- Body shell of a six-rotor survey drone: keeps rain (IP43) off batteries and electronics. An inner metal frame bears the arms.
- Datum: centre axis; height 0 is the arms' plane; bearing 270 is the nose.
- Six 44 mm tubes, every 60° from bearing 0, end 317.7 mm out; four M3 screws each at 304 mm, 45° off upright.
- Floor underside at −56, clamped between discs of 236 mm (inside) and 234 mm. Through it: M5 at radii 80 and 110 on each tube's bearing; M4 on a 100 mm square; M3 at (±39, ±22.5); M12 at (0, −61) and (0, −103); 8 mm grommet at (0, 61).
- Batteries, 186 x 210 mm together, enter from above.
- Lid seal, radius 164.5 to 172, lies at height 52.5; at the nose it passes inside the hinge, at radius 151.5 to 159. Latches at 30° and 150° pull 40 N each; hinge at the nose.
- Antenna posts, M10, at radius 273, height 35, bearings 60 and 300. M12 button and lamp at 90.
- 200 a year.

The shell must be hollow, rainproof and light, with six outlets, but it bears little. I mould it hollow in nylon, PA6, in a heated, turning split mould. The room inside is 377 mm across, behind an opening of only 304 mm, so a solid core couldn't be drawn out. It comes out closed, and is then cut open at the top and at each stub, drilled in a jig and painted.

The wall is 1.5 mm. The opening passes the batteries' diagonal, √(186² + 210²) = 281 mm, and leaves a flat rim for the seal, which overhangs it only at the nose, by 0.5 mm of its 7.5 mm.

The stubs taper from 65 to 47 mm and run into the body on 15 mm radii, with no sharp corner to crack. They are bored to 44.2 mm, 40 mm deep from the end: the moulded inside is not accurate enough for a 44 mm tube, and 0.1 mm all round is left for glue. As the stubs widen inward, the bore cuts nylon, and keeps the glue that thin, only over the last 24 mm; at its bottom the gap is 1.2 mm. The floor is flat over 237 mm, so both discs lie flush. Latches, button and lamp get flats on the round flank. All six stubs carry a pad on top; two are drilled for antennas.

The part in build123d (millimetres):

```python
"""Hull."""

import functools
import math
from build123d import *

def sind(angle):
    return math.sin(math.radians(angle))


def cosd(angle):
    return math.cos(math.radians(angle))


def polar(radius, angle, z=0):
    return (radius * cosd(angle), radius * sind(angle), z)


def corners(x, y):
    return [(x, y), (-x, y), (-x, -y), (x, -y)]


UP = (Align.CENTER, Align.CENTER, Align.MIN)
DOWN = (Align.CENTER, Align.CENTER, Align.MAX)
CUT = Mode.SUBTRACT
M3_CLEAR, M4_CLEAR, M5_CLEAR = 3.4, 4.5, 5.5
ARMS = 6
BEARINGS = [360 / ARMS * k for k in range(ARMS)]
BETWEEN = [bearing + 180 / ARMS for bearing in BEARINGS]
HULL_WALL = 1.5
HULL_R = 190
FLOOR = -56
BILGE_R = 45
BOWL_R = BILGE_R + (-FLOOR - BILGE_R) / (1 - cosd(45))
FLOOR_R = HULL_R - BILGE_R - (BOWL_R - BILGE_R) * sind(45)
SEAM, SEAM_R = 51, 177.5
SHOULDER_R = (SEAM**2 + (HULL_R - SEAM_R) ** 2) / (2 * (HULL_R - SEAM_R))
RIM, RIM_R, OPENING_R = 52.5, 174.5, 152  # stepped rim under the lid
STUB_ROOT, STUB_SHOULDER, STUB_NECK, STUB_ROOT_R, STUB_NECK_R = 150, 205, 300, 32.5, 23.5
STUB_SWELL = 0.6  # share of the flank that is convex
STUB_END, STUB_BLEND = 318, 15
STUB_BORE, STUB_BORE_DEPTH = 44.2, 40  # cleans up the moulded neck for the tube; epoxy fills where its wall runs thin
PAD_D, PAD_TOP, PAD_EDGE, PAD_BLEND = 28, 35, 3, 2
PAD_AT = [222, 273, 273, 222, 273, 273]
ANTENNA_ARMS = [1, 5]
TRIM = 8  # closed ends of the mouldings, cut off after moulding
HINGE_R = 179
HINGE_HOLE_Y = 15.5
HINGE_HULL_X = 11
LATCH_BEARINGS = [30, 150]
LATCH_SLOPE, LATCH_FLAT = 18, 0.8
LATCH_HOLES = [-8, 0]
RIB_BOLTS = [80, 110]
PAYLOAD_HOLES = corners(50, 50)
VENT_AT, PAYLOAD_SOCKET_AT, GROMMET_AT = (0, -61), (0, -103), (0, 61)
PANEL_FITTINGS = [VENT_AT, PAYLOAD_SOCKET_AT]
PANEL_HOLE, GROMMET_HOLE = 12.2, 8
TAIL_BEARING, TAIL_SLOPES, TAIL_FLAT = 90, [6.5, 19], 0.6  # flats in the hull's back, for the stop button and the lamp above it
BOARD_HOLES = corners(39, 22.5)
STUB_SCREW_AT = 304
SCREW_ANGLES = [45, 135, 225, 315]
POST_HOLE = 10.5
FLOOR_BOLTS = [polar(radius, bearing)[:2] for bearing in BEARINGS for radius in RIB_BOLTS]  # they clamp the floor between its two discs
HINGE_HULL_HOLES = [(side * HINGE_HULL_X, HINGE_HOLE_Y - HINGE_R) for side in (1, -1)]
BELLY_HOLES = {M5_CLEAR: FLOOR_BOLTS, M4_CLEAR: PAYLOAD_HOLES, M3_CLEAR: BOARD_HOLES, PANEL_HOLE: PANEL_FITTINGS, GROMMET_HOLE: [GROMMET_AT]}


def seat(bearing, centre, radius, slope):
    """A flat on a round shell: y runs up the slope and z points outward."""
    return Rot(0, 0, bearing + 90) * Pos(0, -centre[0], centre[1]) * Rot(90 - slope, 0, 0) * Pos(0, 0, radius)


def radial(angle, along, radius):
    """A place on a tube that lies along x, with z pointing outward."""
    return Rot(angle, 0, 0) * Pos(along, 0, radius)


LATCH_SEATS = [seat(b, (HULL_R - SHOULDER_R, 0), SHOULDER_R - LATCH_FLAT, LATCH_SLOPE) for b in LATCH_BEARINGS]
TAIL_SEATS = [seat(TAIL_BEARING, (HULL_R - SHOULDER_R, 0), SHOULDER_R - TAIL_FLAT, slope) for slope in TAIL_SLOPES]
STUB_SCREWS = [radial(angle, STUB_SCREW_AT, STUB_NECK_R) for angle in SCREW_ANGLES]
SHELL_HOLES = [*[Rot(0, 0, b) * screw for b in BEARINGS for screw in STUB_SCREWS], *[place * Pos(0, y, 0) for place in LATCH_SEATS for y in LATCH_HOLES],
               *[Pos(x, y, RIM) for x, y in HINGE_HULL_HOLES]]


def stub_section(inset):
    """Half of a stub's long section, below its axis."""
    length, taper, end = STUB_NECK - STUB_SHOULDER, STUB_ROOT_R - STUB_NECK_R, STUB_END + TRIM - inset
    turn = 2 * math.degrees(math.atan(taper / length))
    with BuildSketch() as section:
        with BuildLine():
            swell = JernArc((STUB_SHOULDER, inset - STUB_ROOT_R), (1, 0), STUB_SWELL * length / sind(turn) - inset, turn)
            neck = JernArc(swell @ 1, swell % 1, (1 - STUB_SWELL) * length / sind(turn) + inset, -turn)
            Polyline(neck @ 1, (end, (neck @ 1).Y), (end, 0), (STUB_ROOT, 0), (STUB_ROOT, inset - STUB_ROOT_R), swell @ 0)
        make_face()
    return section.sketch


def hull_section(inset):
    """Half of the hull's section between two stubs: x runs outward and y up."""
    with BuildSketch() as section:
        with BuildLine():
            bowl = JernArc((FLOOR_R, FLOOR + inset), (1, 0), BOWL_R - inset, 45)
            bilge = JernArc(bowl @ 1, bowl % 1, BILGE_R - inset, 45)
            shoulder = JernArc(bilge @ 1, (0, 1), SHOULDER_R - inset, math.degrees(math.asin((SEAM - inset) / (SHOULDER_R - inset))))
            Polyline(shoulder @ 1, (RIM_R - inset / 2, SEAM - inset), (RIM_R - 0.5 - inset, RIM - inset), (0, RIM - inset), (0, FLOOR + inset), bowl @ 0)
        make_face()
    return section.sketch


@functools.cache
def stub_form(pad_at, inset):
    """One stub along x, with the pad that can take an antenna post."""
    with BuildPart() as pad:
        Cone(PAD_D / 2 + 0.5 - inset, PAD_D / 2 - inset, 24, align=DOWN)
        fillet(pad.edges().sort_by(Axis.Z)[-1], PAD_EDGE - inset)
    with BuildPart() as stub:
        revolve(Plane.XZ * stub_section(inset), Axis.X)
        with Locations((pad_at, 0, PAD_TOP - inset)):
            add(pad.part)
        fillet(stub.edges(Select.NEW), PAD_BLEND + inset)
    return stub.part


@functools.cache
def hull_form(inset=0):
    """The closed body of the hull with its six stubs; with an inset, the room inside it."""
    with BuildPart() as form:
        revolve(Plane.XZ.rotated((0, 0, BETWEEN[1])) * hull_section(inset), Axis.Z)
        add([Rot(0, 0, b) * stub_form(pad_at, inset) for pad_at, b in zip(PAD_AT, BEARINGS)])
        fillet(form.edges(Select.NEW), STUB_BLEND + inset)
        with Locations(*[place * Pos(0, 0, -inset) for place in LATCH_SEATS + TAIL_SEATS]):
            Box(44, 30, 3, align=UP, mode=CUT)
    return form.part


with BuildPart() as hull:
    add(hull_form())
    with Locations((0, 0, RIM)):
        Cylinder(OPENING_R, 4 * HULL_WALL, mode=CUT)
    with PolarLocations(STUB_END + TRIM, ARMS):
        Box(2 * TRIM, 60, 60, mode=CUT)
    add(hull_form(HULL_WALL), mode=CUT)
    with Locations(*[Rot(0, 0, b) * Pos(STUB_END, 0, 0) * Rot(0, 90, 0) for b in BEARINGS]):
        Cylinder(STUB_BORE / 2, STUB_BORE_DEPTH, align=DOWN, mode=CUT)
    with Locations(*SHELL_HOLES):
        Cylinder(M3_CLEAR / 2, 4 * HULL_WALL, mode=CUT)
    with Locations(*TAIL_SEATS):
        Cylinder(PANEL_HOLE / 2, 4 * HULL_WALL, mode=CUT)
    with Locations(*[polar(PAD_AT[k], BEARINGS[k], PAD_TOP) for k in ANTENNA_ARMS]):
        Cylinder(POST_HOLE / 2, 3 * HULL_WALL, mode=CUT)
    for d, points in BELLY_HOLES.items():
        with Locations(*[(x, y, FLOOR) for x, y in points]):
            Cylinder(d / 2, 4 * HULL_WALL, mode=CUT)

result = hull.part
```
